One of these rings alone may have to stop a 1 kN pull on a cable lock. It turns on an 11.75 mm tube, and a tooth 4 mm wide, reaching 7.9 mm from the axis, presses on its loaded face, the datum. At the code the tooth must pass. The piece behind, at 3 mm, has an opening up to 5.2 mm wide in line with the tooth. A dial drives the ring by ten notches, 2.6 mm wide and 20.7 mm across, at 18° from the gate and every 36° on. They lie 1.65 to 2.95 mm from the datum; between them the dial narrows to 18.85 mm, and elsewhere its bore is 20.75 mm. To change the code the ring slides 2.3 mm forward out of the notches. It must then fit over two tube lugs, which reach 6.7 mm from the axis at 90° on either side of the gate, at the right code only. Seen on the loaded face with the gate up, the left lug is 2 mm wide and the right one 3 mm. It works outdoors, and 400,000 are needed yearly.

The hard case is the tooth pressing beside the gate, over the opening behind. Taken as a cantilever, the ring sees 1,000 x 2.6 / (3.3 x 3²/6), about 525 MPa. Zinc yields near 210 MPa, so the ring is 420 stainless steel, hardened to 48 HRC and passivated. Metal injection moulding gives the outline without machining, and the flat loaded face is the one it sinters on.

The ring is 18.6 mm across and 3 mm thick. The gate is 4.9 mm wide, 0.9 mm more than the tooth. A 20.5 mm rim, 1.4 mm thick, bridges the gate where the wall is thinnest.

Ten bosses 2.35 mm wide fit the notches, with 0.6 mm chamfers to find them again after a change of code. Two of them stiffen the gate's corners. The bore has one recess for each lug, of unequal width, so the ring cannot slide on when half a turn out.

The part in OpenSCAD (millimetres):

```openscad
// Gate ring.

$fn = 96;

DIGITS = 10;
STEP = 360 / DIGITS;
NOTCH_W = 2.6;
PLAY = 0.25;     // running fits
RING_BORE = 12;  // the bore of all that goes over the tube
TOOTH_TOP = 7.9;
GATE_W = 4.9;
LUG_WIDTHS = [2, 3];
LUG_TOP = 6.7;
RING_D = 18.6;
RING_T = 3;
RING_RIM_T = 1.4;
BOSS_TOP = 10.15;
BOSS_LEAD = 0.6;
DISC_D = 20.5;
eps = 0.01;

// A slot from the axis outward along +x, with rounded corners
module slot(length, width, r = 0.5) {
    offset(r = r) offset(delta = -r)
        translate([0, -width / 2]) square([length, width]);
}

// The opening that goes over the tube, the teeth and the lugs.
module keyhole(passage, bore = RING_BORE) {
    translate([0, 0, -eps]) linear_extrude(RING_T + 2 * eps) {
        circle(d = bore);
        slot(TOOTH_TOP + 0.3, passage);
        for (i = [0, 1])
            rotate([-90, 90][i]) slot(LUG_TOP + PLAY, LUG_WIDTHS[i] + PLAY);
    }
}

// Ten bosses, chamfered to find the dial's notches after a change of code; two stiffen the gate's corners
module boss() {
    w = (NOTCH_W - PLAY) / 2;
    root = RING_D / 2 - 0.3;
    translate([root, 0, 0]) rotate([90, 0, 90])
        linear_extrude(BOSS_TOP - root)
            polygon([
                [-w, 0], [w, 0],
                [w, RING_T - BOSS_LEAD], [w - BOSS_LEAD, RING_T],
                [-w + BOSS_LEAD, RING_T], [-w, RING_T - BOSS_LEAD]
            ]);
}

module ring() {
    cylinder(d = RING_D, h = RING_T);
    cylinder(d = DISC_D, h = RING_RIM_T);  // the rim bridges the gate
    for (k = [0 : DIGITS - 1])
        rotate(STEP * (k + 0.5)) boss();
}

difference() {
    ring();
    keyhole(GATE_W);
}
```
